Front half of a toy robot's left arm, from shoulder to fist. The arm swings 21.5 degrees each way and can be forced round by hand.

Datum: the shoulder axis at the robot's centre plane; x outward, y up, z forward. The rear half meets it at z = 0.

- Torso bearings: 8.7 mm bores at x = 23.7 to 25.6 and 29.2 to 31.
- Torso socket: a hollow of 13.1 mm radius about x = 40.
- Drive crank: a 3 mm thick sprung ring at x = 27.4, its octagonal hole 10.44 mm across flats. It slips at about 0.05 N m, in steps of 45 degrees.
- Rear half: seats for 2.2 x 6.5 tapping screws at (60, -9) and (66, -35), heads 2.6 mm behind the seam, with locating sockets 4.4 mm wide and 1 deep.
- Finger bar: at x = 70.6, 2.2 mm thick, reaching 7.2 forward, y = -50.6 to -48; a 4 mm wide head above it.
- Hip cap: its face is at x = 53.5, y = -50.
- Ear: its nub, 18.6 mm across, stands out to x = 58 at y = 51, and turns with the head by 15 degrees each way.
- Nothing beyond x = 90.

Everything that turns or is trapped lies across the seam, so this half can be a plain open shell of ABS, moulded with walls of 1.6 mm.

Half of the shoulder stub is part of it. Its journals are 8.5 mm across in the 8.7 mm bores. Between them is an octagon, 10.5 across flats with its corners cut to 11.1, so that the ring grips it and can still ride over the corners. A 4.5 mm bore keeps the journals' wall at 2 mm. The torso's bearings and the ring hold the two halves of the stub together, so screws are needed only in the upper arm and the fist. Their bosses enter the rear half's sockets by 1 mm and locate the seam.

A ball of 12 mm radius, with a raised pad 0.6 mm high, fills the torso's socket with 0.5 mm to spare. The slot in the fist is 2.3 mm wide at its end and locates the finger bar, whose wider head can't pull through. The thumb starts at x = 60.5 and the fist at x = 61, so that both clear the ear when the arm is forced up past the head. A thumb at x = 56.2, just outside the hip cap, would run into the ear's nub by 1.8 mm. The rear half's designer is asked to start its fist at x = 61 too, up to 7.5 mm further out, so that the halves meet at the seam; the tube round its screw head then joins the wall there. The nub reaches x = 58.5 when the head turns, and the hand can lean in by 1.6 mm: 1.3 from the journals' play of 0.2 over 7.3 mm of bearings, taken 46 mm out, and 0.3 from end play. That leaves the thumb 0.4 mm. The hand plate reaches x = 80.

The part in FreeCAD (millimetres):

```python
"""Left arm front. X and Z are as in the brief; Y is the height above the floor, so the shoulder axis lies at Y = 122."""

import math

import FreeCAD as App
import Part
from FreeCAD import Vector

THIN_WALL = 1.6  # of the arm's shell
DRAFT = 1
RIB_DRAFT = 0.6
SHUT_OFF = 3.5  # the lean of edges along which a mould's halves shut on each other
RELIEF = 0.6  # how far panels stand out or lie back
SCREW_PILOT, SCREW_BOSS = 1.75, 4.6  # pan-head tapping screws
SPIGOT = 1  # each boss enters the other half by so much
SHOULDER_Z = 122
BALL_X, BALL_R, BALL_FLAT = 40, 12, 31.3
UPPER_ARM = ((89, 56.5, 74.5, 10, 2.2, 2.2), (99, 51.5, 76.5, 12.3, 2.3, 2.2), (107, 47.5, 76.3, 12.6, 2.3, 2.2), (115, 44.5, 72, 12, 2.3, 2.2),
             (123, 43, 64, 9.6, 2.2, 2.2), (128, 43, 56, 6.6, 2, 2), (130.5, 43, 50, 3.4, 2, 2))
FIST = ((72, 64.5, 75.5, 10.3, 3.4, 3), (76, 62, 77.3, 11.5, 3, 2.6), (80, 61, 78, 12, 2.5, 2.3), (86, 61, 78.4, 12.4, 2.3, 2.2), (92, 61, 77, 11, 2.2, 2.2),
        (97, 61, 74, 8.6, 2, 2), (103, 61, 72, 7, 2, 2))  # like the thumb, it passes outside the ear's nub
THUMB = ((73.8, 60.7, 62.1, 9.4, 3, 3), (75.8, 60.5, 63.1, 10.4, 3, 3), (78, 60.6, 64.5, 10.8, 3, 3), (81.5, 62.5, 66, 9, 3, 3))  # it reaches back to the seam
CUFF = ((45, 90.8), (85, 99.2))  # its lower edge
CUFF_H = 5.5
SHOULDER_PAD = ((33.5, 140), (33.5, 122), (40, 115.2), (44.3, 116.5), (45.3, 124), (46.8, 140))
PAD_GROOVE = ((43.3, 127), (43.2, 123.6), (42.5, 118.4), (40.3, 117.6), (40.6, 116.9), (43.1, 117.8), (43.9, 123.6), (44, 127))
ARM_SOCKET = ((40, 110), (44.5, 111), (52.3, 120.3), (53.8, 121.3), (53.2, 126.5), (51, 133), (40, 133))  # the upper arm lies back round the ball
ARM_PANEL = ((54.5, 102), (74.6, 106.4), (70.8, 115), (62, 110.5))
HAND_PLATE = ((71.8, 77), (85, 75.5), (85, 94.5), (71.8, 93), (70.8, 85))
HAND_PLATE_H = 1.6
FINGER_X = 70.6
FINGER_PITCH = 6
FINGER_SLOT = 2.3  # at its ends, where it locates the fingers
ARM_SCREWS = ((60, 113), (66, 87))
STUB_D = 8.5
STUB_BORE = 4.5
STUB_END = 23.7
CLUTCH_FLATS, CLUTCH_CORNERS = 10.5, 11.1  # an octagon on the stub
CRANK_T = 3
ARM_FORK_X = 27.4


def tan(degrees):
    return math.tan(math.radians(degrees))


def outline(points, radius=0):
    """A closed wire from corners (x, y), its corners rounded."""
    corners, runs = [Vector(x, y, 0) for x, y in points], []
    for k, corner in enumerate(corners):
        back, on = corners[k - 1] - corner, corners[(k + 1) % len(corners)] - corner
        half = back.getAngle(on) / 2
        if not radius or half > 1.55:
            runs.append((corner, None, corner))
            continue
        reach = min(radius / math.tan(half), 0.48 * back.Length, 0.48 * on.Length)
        r = reach * math.tan(half)
        back.normalize()
        on.normalize()
        middle = back + on
        middle.normalize()
        runs.append((corner + back * reach, corner + middle * (r / math.sin(half) - r), corner + on * reach))
    edges = []
    for k, (start, middle, end) in enumerate(runs):
        if middle is not None:
            edges.append(Part.Arc(start, middle, end).toShape())
        edges.append(Part.LineSegment(end, runs[(k + 1) % len(runs)][0]).toShape())
    return Part.Wire(edges)


def rect(x0, x1, y0, y1):
    return outline(((x0, y0), (x1, y0), (x1, y1), (x0, y1)))


def prism(wire, z0, z1, draft=0):
    """The outline carried from z0 to z1; it narrows on its way by the draft, or widens if that is negative."""
    near = wire.translated(Vector(0, 0, z0))
    if not draft:
        return Part.Face(near).extrude(Vector(0, 0, z1 - z0))
    far = wire.makeOffset2D(-abs(z1 - z0) * tan(draft), 2).Wires[0]
    return Part.makeLoft([near, far.translated(Vector(0, 0, z1))], True, True)


def peg(at, d, z0, z1, draft):
    """A round pin of d at z0, drafted like a prism."""
    length = abs(z1 - z0)
    return Part.makeCone(d / 2, d / 2 - length * tan(draft), length, Vector(at[0], at[1], z0), Vector(0, 0, z1 - z0))


def notch(x0, x1, y0, y1, depth):
    """An opening at the parting. Its sizes hold at its floor, and its edges lean as a shut-off does."""
    return prism(rect(x0, x1, y0, y1), depth, -1, -SHUT_OFF)


def half_space(start=0):
    return Part.makeBox(300, 400, 100 - start, Vector(-150, -150, start))


def depth_of(solid, at, radius):
    """How far from the parting a body ends, at the shallowest place of a circle."""
    depths = []
    for c, s in ((1, 0), (0, 1), (-1, 0), (0, -1)):
        x, y = at[0] + radius * c, at[1] + radius * s
        line = Part.makeLine(Vector(x, y, 0), Vector(x, y, 50))
        depths.append(max(v.Z for v in line.common(solid).Vertexes))
    return min(depths)


def running(steps):
    """The sums of the steps so far, from 0."""
    sums = [0]
    for step in steps:
        sums.append(sums[-1] + step)
    return sums


def place_in(values, value):
    """The index of the last of the rising values that is not above the given one."""
    return sum(1 for v in values if v <= value) - 1


def slopes(rows):
    rates = [[(v - u) / (b[0] - a[0]) for u, v in zip(a, b)] for a, b in zip(rows, rows[1:])]
    return [rates[0], *([2 * p * q / (p + q) if p * q > 0 else 0 for p, q in zip(a, b)] for a, b in zip(rates, rates[1:])), rates[-1]]


def row_at(rows, height):
    """The row at any height, on curves that pass through the given ones and never overshoot them."""
    k = min(max(place_in([r[0] for r in rows], height), 0), len(rows) - 2)
    step = rows[k + 1][0] - rows[k][0]
    t = min(max((height - rows[k][0]) / step, 0), 1)
    rates = slopes(rows)
    return [(1 + 2 * t) * (1 - t) ** 2 * a + t * (1 - t) ** 2 * step * p + t * t * (3 - 2 * t) * b + t * t * (t - 1) * step * q
            for a, b, p, q in zip(rows[k], rows[k + 1], rates[k], rates[k + 1])]


def spline(points, start, end):
    """A cubic through the points at parameters 0, 1, 2 and so on, with the given derivatives at its ends."""
    n = len(points) - 1
    first, last = points[0] + start * (1 / 3), points[n] - end * (1 / 3)
    g, h, sweep = first, 0, []
    for i in range(1, n):
        a = 1 / 4 if i == 1 else 1 / 6
        c = 1 / 4 if i == n - 1 else 1 / 6
        pivot = 1 - a - c - a * h
        g, h = (points[i] - g * a) * (1 / pivot), c / pivot
        sweep.append((g, h))
    poles = [points[n], last]
    for g, h in reversed(sweep):
        poles.append(g - poles[-1] * h)
    poles += [first, points[0]]
    curve = Part.BSplineCurve()
    curve.buildFromPolesMultsKnots(poles[::-1], [4] + [1] * (n - 1) + [4], [float(k) for k in range(n + 1)], False, 3)
    return curve.toShape()


def section(height, x0, x1, depth, n0, n1, tilt):
    """Half an outline, from half a millimetre beyond the parting; n: 2 an ellipse, 4 nearly square."""
    middle, half, depth = (x0 + x1) / 2, (x1 - x0) / 2, depth + 0.5
    lean, fine = depth * tan(1.5), []
    for k in range(201):
        c, s, n = math.cos(k * math.pi / 200), math.sin(k * math.pi / 200), n1 if k < 100 else n0
        rise = abs(s) ** (2 / n) if 0 < k < 200 else 0
        z = depth * rise - 0.5
        fine.append(Vector(middle + (half - lean * rise) * math.copysign(abs(c) ** (2 / n), c), height + tilt * z, z))
    run = running((b - a).Length for a, b in zip(fine, fine[1:]))
    points = [fine[0]]
    for k in range(1, 12):
        s = run[-1] * k / 12
        i = place_in(run, s)
        points.append(fine[i] + (fine[i + 1] - fine[i]) * ((s - run[i]) / (run[i + 1] - run[i])))
    points.append(fine[-1])
    start, end = Vector(-lean, tilt * depth, depth), Vector(-lean, -tilt * depth, -depth)
    start.normalize()
    end.normalize()
    return Part.Wire([spline(points, start * (run[-1] / 12), end * (run[-1] / 12)), Part.LineSegment(points[-1], points[0]).toShape()])


def hull(rows, inset=0, count=16):
    """Half a smooth body through rows (height, x0, x1, depth, n0, n1), with drafted ends; inset moves its skin in or out."""
    low, high, turns = rows[0][0] + inset, rows[-1][0] - inset, [k * math.pi / 16 for k in range(-8, 9)]
    pick, fine = max if inset > 0 else min, []
    for k in range(161):
        height = low + (high - low) * k / 160
        near = [(row_at(rows, height + inset * math.sin(a)), inset * math.cos(a)) for a in turns]
        x0, x1, depth = [s * pick([s * r[i] + d for r, d in near]) for i, s in ((1, 1), (2, -1), (3, -1))]
        fine.append((height, x0, x1, depth, *row_at(rows, height)[4:]))
    run = running(math.hypot(b[0] - a[0], max(abs(b[i] - a[i]) for i in (1, 2, 3))) for a, b in zip(fine, fine[1:]))
    wires = []
    for k in range(count + 1):
        s = run[-1] * k / count
        i = min(place_in(run, s), 159)
        t = (s - run[i]) / (run[i + 1] - run[i])
        wires.append(section(*[a + (b - a) * t for a, b in zip(fine[i], fine[i + 1])], tan(DRAFT) * (1 - 2 * k / count)))
    return Part.makeLoft(wires, True, False, False, 8).common(half_space(-0.3 if inset > 0 else 0))


def raised(skin, wire, draft=0):
    """The part of a larger skin that lies over the outline: a panel in relief."""
    return skin.common(prism(wire, -1, 50, draft))


def sunk(skin, wire):
    """What lies over the outline outside a smaller skin: the cutter of a shallow recess."""
    return prism(wire, -0.2, 50).cut(skin)


def bosses(spots):
    """The posts that screws cut into."""
    return [peg(at, SCREW_BOSS, -1, 45, -RIB_DRAFT) for at in spots]


def pilot_hole(at, skin):
    """Cored down to the wall, behind a lead-in."""
    end = min(depth_of(skin, at, SCREW_PILOT / 2) - THIN_WALL, -SPIGOT + 9.5 * SCREW_PILOT)
    return [peg(at, SCREW_PILOT, -SPIGOT - 0.1, end, RIB_DRAFT),
            peg(at, SCREW_PILOT + 0.8, -SPIGOT - 0.1, -SPIGOT + 0.4, 45)]


def finish_boss(arm, at, skin):
    arm = arm.fuse(peg(at, SCREW_BOSS - 0.4, 0.5, -SPIGOT, 2)).removeSplitter()
    for hole in pilot_hole(at, skin):
        arm = arm.cut(hole)
    return arm


def above_cuff(lift, top=140):
    (x0, z0), (x1, z1) = CUFF
    return prism(outline(((x0 - 15, z0 + lift - 15 * (z1 - z0) / (x1 - x0)), (x1, z1 + lift), (x1, top), (x0 - 15, top))), -1, 30, DRAFT)


def shoulder_ball(inset=0):
    ball = Part.makeSphere(BALL_R - inset)
    ball.Placement = App.Placement(Vector(BALL_X, SHOULDER_Z, 0), App.Rotation(Vector(0, 1, 0), 90))
    return ball.common(prism(rect(BALL_FLAT + max(inset, 0), 60, 100, 140), -0.3 if inset > 0 else 0, 20, DRAFT))


def arm_bodies(inset=0):
    return [shoulder_ball(inset), hull(UPPER_ARM, inset).common(above_cuff(inset)), hull(FIST, inset)]


def arm_openings():
    """The bore of the stub and the slot for the fingers."""
    bore = Part.makeCylinder(STUB_BORE / 2, BALL_X - STUB_END + 0.5, Vector(BALL_X, SHOULDER_Z, 0), Vector(-1, 0, 0))
    slot = notch(FINGER_X - FINGER_SLOT / 2, FINGER_X + FINGER_SLOT / 2, FIST[0][0] - 2, FIST[0][0] + 2.6, FINGER_PITCH + 1.4)
    return [bore, slot]


def arm_stub():
    """Two journals, and between them the octagon that the crank grips"""
    r, end = STUB_D / 2, BALL_FLAT + 1
    profile = [(STUB_END, 0), (end, 0), (end, r), (STUB_END + 0.3, r), (STUB_END, r - 0.3), (STUB_END, 0)]
    face = Part.Face(Part.makePolygon([Vector(x, SHOULDER_Z + y, 0) for x, y in profile]))
    journals = face.revolve(Vector(0, SHOULDER_Z, 0), Vector(1, 0, 0), 180)
    # the half of the octagon that lies in front of the parting
    corner, x = CLUTCH_FLATS / 2 / math.cos(math.pi / 8), ARM_FORK_X - CRANK_T / 2
    points = [Vector(x, SHOULDER_Z + corner * math.cos(k * math.pi / 4), corner * math.sin(k * math.pi / 4) if k < 4 else 0) for k in range(5)]
    octagon = Part.Face(Part.makePolygon(points + points[:1])).extrude(Vector(CRANK_T, 0, 0))
    corners = Part.makeCylinder(CLUTCH_CORNERS / 2, CRANK_T + 2, Vector(x + CRANK_T + 1, SHOULDER_Z, 0), Vector(-1, 0, 0))
    return journals.fuse(octagon.common(corners)).removeSplitter()


def make_left_arm_front():
    ball, upper_arm, fist = arm_bodies(THIN_WALL)
    room = ball.fuse([upper_arm, fist]).removeSplitter().cut(bosses(ARM_SCREWS))

    ball, upper_arm, fist = arm_bodies()
    arm = upper_arm.cut(sunk(hull(UPPER_ARM, 0.5), outline(ARM_SOCKET, 1)))
    for part in (ball, fist):
        arm = arm.fuse(part).removeSplitter()
    arm = arm.fuse(raised(shoulder_ball(-RELIEF), outline(SHOULDER_PAD, 1.5), DRAFT)).removeSplitter()
    arm = arm.cut(sunk(shoulder_ball(-0.15), outline(PAD_GROOVE, 0.3)))
    proud = hull(UPPER_ARM, -RELIEF)
    for part in (
        raised(proud, outline(ARM_PANEL, 1.8)),
        proud.common(above_cuff(0.4)).cut(above_cuff(CUFF_H)),
        raised(hull(FIST, -HAND_PLATE_H), outline(HAND_PLATE, 1.5), 2),
        hull(THUMB, 0, 6),
        arm_stub(),
    ):
        arm = arm.fuse(part).removeSplitter()
    arm = arm.cut(room).removeSplitter()
    arm = arm.cut(arm_openings()).removeSplitter()
    arm = finish_boss(arm, ARM_SCREWS[0], hull(UPPER_ARM))
    arm = finish_boss(arm, ARM_SCREWS[1], hull(FIST))
    return arm.removeSplitter()


result = make_left_arm_front()
Part.show(result)
```
